- Closes the opening in the back of a robot's skirt, through which a technician reaches controller and fuses.
- Datum: the body's vertical axis, at the opening's mid-height; x to the robot's own left, z up.
- Opening: 180 wide × 158 high, corners 15 mm.
- Skirt's outer skin, as half width / depth behind the axis: 272 / 224 at z = −137, 239 / 198 at +5, 204 / 171 at +160. Sections are ovals slightly fuller than an ellipse (exponent 2.3).
- Fixing points: M3 threads behind the skirt, square to its skin. Their axes cross its inner face, 3 mm under the outer skin, at x = ±104, z = ±60.
- A 32 mm port for a hand knob is centred at x = +140, z = −92. Leave it free.
- Load: handling and knocks from chairs.
- It must match the red painted skirt.
- 300 a year.

The skirt tapers here, and bends more tightly at the top than at the bottom; upright it is straight to within half a millimetre. A flat cover would gape, and one bent to a single radius would still stand off by some 3 mm. This one is vacuum formed in 3 mm ABS to the skirt's own curve, offset outwards so that it lies on the skin with 0.2 mm of play for paint. It is then trimmed, drilled and painted red.

At 232 × 186 mm it overlaps the opening by 26 mm at the sides and 14 mm above and below. The wide sides make room for the screws, which stand 14 mm outside the opening at the skirt's inner face and, as they lean outwards with the skin, about 10 mm inside the cover's edge at its outer face. Its left edge, at x = 116, stays 8 mm clear of the knob's port.

Four 3.4 mm holes take M3 screws. Because the cover lies outside the skirt, it needs no recess and no close fit in the opening, and it comes straight off to the rear.

The part in CadQuery (millimetres):

```python
"""Service cover. Here z counts from the floor: the brief's datum lies at z = 395. x points to the robot's left, y to its rear."""

import math
import cadquery as cq

WALL = 3
BOND = 0.2  # play between cover and skirt
FAR = 2000
SIDES = (1, -1)  # left, right
SKIRT_ROWS = [(235, 277, 229, 229, 2.4), (258, 272, 224, 224, 2.4), (400, 239, 195, 198, 2.3), (555, 204, 165, 171, 2.3), (690, 168, 135, 142, 2.3),
              (830, 129, 104, 110, 2.3), (890, 111, 91, 95, 2.3), (915, 108, 88, 92, 2.3), (950, 106, 86, 90, 2.3)]
HATCH_Z = 395
HATCH = (232, 186)
HATCH_SCREWS = (208, 120)
CLEAR = {3: 3.4, 4: 4.5, 5: 5.5, 6: 6.6, 8: 9}


def sin(degrees):
    return math.sin(math.radians(degrees))


def cos(degrees):
    return math.cos(math.radians(degrees))


def eased(rows, step):
    """Rows at even steps, on curves that pass through the given ones and never overshoot them."""
    gaps = [max(abs(v - u) for u, v in zip(a, b)) for a, b in zip(rows, rows[1:])]
    rates = [[(v - u) / h for u, v in zip(a, b)] for a, b, h in zip(rows, rows[1:], gaps)]
    slopes = [rates[0], *([2 * p * q / (p + q) if p * q > 0 else 0 for p, q in zip(a, b)] for a, b in zip(rates, rates[1:])), rates[-1]]
    out, count = [], round(sum(gaps) / step)
    for i in range(count + 1):
        s, k = i * sum(gaps) / count, 0
        while k < len(gaps) - 1 and s > gaps[k]:
            s, k = s - gaps[k], k + 1
        t, h = s / gaps[k], gaps[k]
        out.append([(1 + 2 * t) * (1 - t) ** 2 * a + t * (1 - t) ** 2 * h * p + t * t * (3 - 2 * t) * b + t * t * (t - 1) * h * q
                    for a, b, p, q in zip(rows[k], rows[k + 1], slopes[k], slopes[k + 1])])
    return out


def section(z, half, ahead, behind, fullness, count=32):
    """Points round one rounded section, which is widest on its own axes."""
    points = []
    for k in range(count):
        angle = 45 + 360 * k / count
        r = (abs(cos(angle)) ** fullness + abs(sin(angle)) ** fullness) ** (-1 / fullness)
        u, v = r * cos(angle), r * sin(angle)
        deep = v * (behind + ahead) / 2 + v * v * (behind - ahead) / 2
        points.append(cq.Vector(u * half, deep, z))
    return points


def skin(sections, inset=0):
    """A smooth solid through rising sections, its surface moved inward by inset."""
    last, wires = len(sections) - 1, []
    for i, ring in enumerate(sections):
        below, above, n = sections[max(i - 1, 0)], sections[min(i + 1, last)], len(ring)
        points = [p - (ring[(k + 1) % n] - ring[k - 1]).cross(above[k] - below[k]).normalized() * inset for k, p in enumerate(ring)]
        if i in (0, last):
            level = sum(p.z for p in points) / n
            points = [cq.Vector(p.x, p.y, level) for p in points]
        edge = cq.Edge.makeSpline(points, periodic=True, parameters=list(range(n + 1)))
        wires.append(cq.Wire.assembleEdges([edge]))
    return cq.Solid.makeLoft(wires)


def skirt_body(inset):
    return skin([section(*row) for row in eased(SKIRT_ROWS, 24)], inset)


def on_skin(body, x, z):
    """Where a line to the rear leaves the body: the plane's normal is that of the skin."""
    line = cq.Edge.makeLine(cq.Vector(x, 0, z), cq.Vector(x, FAR, z))
    point = max(line.intersect(body).Vertices(), key=lambda vertex: vertex.Y).Center()
    normal = cq.Workplane(obj=body).faces("%BSPLINE").val().normalAt(point)
    return cq.Plane(origin=point, normal=normal)


HOLE_REACH = 11  # each way from the skirt's inner face

width, height = HATCH
room = cq.Workplane("XY", origin=(0, 0, HATCH_Z)).box(width, FAR, height, centered=(True, False, True))
cover = cq.Workplane(obj=skirt_body(-BOND - WALL)).intersect(room).cut(cq.Workplane(obj=skirt_body(-BOND)))

# the screws stand square to the skirt's inner face
inner = skirt_body(WALL)
for u in SIDES:
    for v in SIDES:
        place = on_skin(inner, u * HATCH_SCREWS[0] / 2, HATCH_Z + v * HATCH_SCREWS[1] / 2)
        cover = cover.cut(cq.Workplane(place).circle(CLEAR[3] / 2).extrude(HOLE_REACH, both=True))

result = cover
```
